Behind the pedestal of a turntable, a panel must hold two sheet skirts of about 12 kg each and a bracket with three proximity switches. These switches work at a gap of 1.5 mm, so the panel mustn't flutter.

Datum: the table's centre line, and heights from the floor.

- Pedestal: M8 threads at x = ±120, height 674, and x = ±50, height 410.
- Skirts: M6 screws from behind at x = ±192, heights 396, 533, 670 and 807.
- Switch bracket: M6 screws from the front at x = ±16, height 847.5.
- The drive's access cover, 238 x 134 mm, is centred at height 768 in front of the panel and must come out to the rear. A lid closes that way with M6 screws at x = ±138, heights 713 and 823.

The turning top begins at 910. Dry workshop; ten pieces a year.

All the M6 screws go into this panel, so it is 6 mm thick: six full threads, and no nuts behind a closed pedestal. That thickness also keeps the switches steady where 3 mm sheet would be eight times as limp.

It is S235 plate, 414 x 511 mm, laser-cut. The sides leave 15 mm outside the skirt screws. The top edge, at 893, stays 17 mm under the turning top.

The window is 250 x 140 mm, so the access cover passes with 6 mm at each end and 3 mm above and below. The lid's screws stand 13 mm outside it. The four pedestal holes are 9 mm for M8, which leaves play to set the panel upright. The outer rim and the window's rim are chamfered 0.5 mm on both faces, threads are tapped after cutting, and powder coating follows with the threads plugged. The window needs its chamfer because hands reach through it for the access cover, and a laser-cut rim left square could cut them.

CAD program (build123d, mm):

```python
"""Skirt carrier, drawn lying flat: x runs from the table's centre line, y is the height from the floor, and z = 0 is the rear face."""

from build123d import *

CLEAR = {3: 3.4, 4: 4.5, 5: 5.5, 6: 6.6, 8: 9, 10: 11, 12: 13.5}
EDGE_BREAK = 0.5  # milled on the edges of plates that a hand meets


def grid(xs, ys):
    return [(x, y) for y in ys for x in xs]


def pair(half):
    return (-half, half)


HOUSING_Z = 685  # the indexer's sole
SEAT_SHIM = (CLEAR[10], 26, 1)  # the welded pedestal doesn't go on the mill, so a shim picked to the gap lies at each screw
TOP_Z = HOUSING_Z - SEAT_SHIM[2]
TOP_T = 20
STAY_Z = 410
STAY_SCREWS = pair(50)
CARRIER_W, CARRIER_T, CARRIER_BOTTOM, CARRIER_SCREWS = 414, 6, 382, pair(120)
SERVICE_WINDOW = (250, 140)
SERVICE_SCREWS = grid(pair(138), pair(55))
SKIRT_TOP = 893
SKIRT_SCREWS = grid([192], [396 + 137 * k for k in range(4)])
CAM_Z = 768
SWITCH_BRACKET_SCREWS = pair(16)
SWITCH_SCREW_Z = 24.5
STATION_BRACKET_Z = 872


def rim_edges(plate):
    """The outlines of a plate's underside and top, and of the window in them; a round hole has a single edge, and is left out."""
    faces = plate.faces().filter_by(Axis.Z).sort_by(Axis.Z)
    return [edge for face in (faces[0], faces[-1]) for wire in face.wires() if len(wire.edges()) > 1 for edge in wire.edges()]


CARRIER_BOLTS = grid(CARRIER_SCREWS, [TOP_Z - TOP_T / 2]) + grid(STAY_SCREWS, [STAY_Z])
SKIRT_THREADS = [(side * x, z) for side in (-1, 1) for x, z in SKIRT_SCREWS]
CARRIER_THREADS = SKIRT_THREADS + grid(SWITCH_BRACKET_SCREWS, [STATION_BRACKET_Z - SWITCH_SCREW_Z]) + [(x, CAM_Z + z) for x, z in SERVICE_SCREWS]

with BuildPart() as part:
    with BuildSketch():
        with Locations((0, (CARRIER_BOTTOM + SKIRT_TOP) / 2)):
            RectangleRounded(CARRIER_W, SKIRT_TOP - CARRIER_BOTTOM, 4)
        with Locations((0, CAM_Z)):
            RectangleRounded(*SERVICE_WINDOW, 8, mode=Mode.SUBTRACT)
        for d, places in ((6, CARRIER_THREADS), (CLEAR[8], CARRIER_BOLTS)):
            with Locations(*places):
                Circle(d / 2, mode=Mode.SUBTRACT)
    extrude(amount=CARRIER_T)
    chamfer(rim_edges(part), EDGE_BREAK)

result = part.part
```
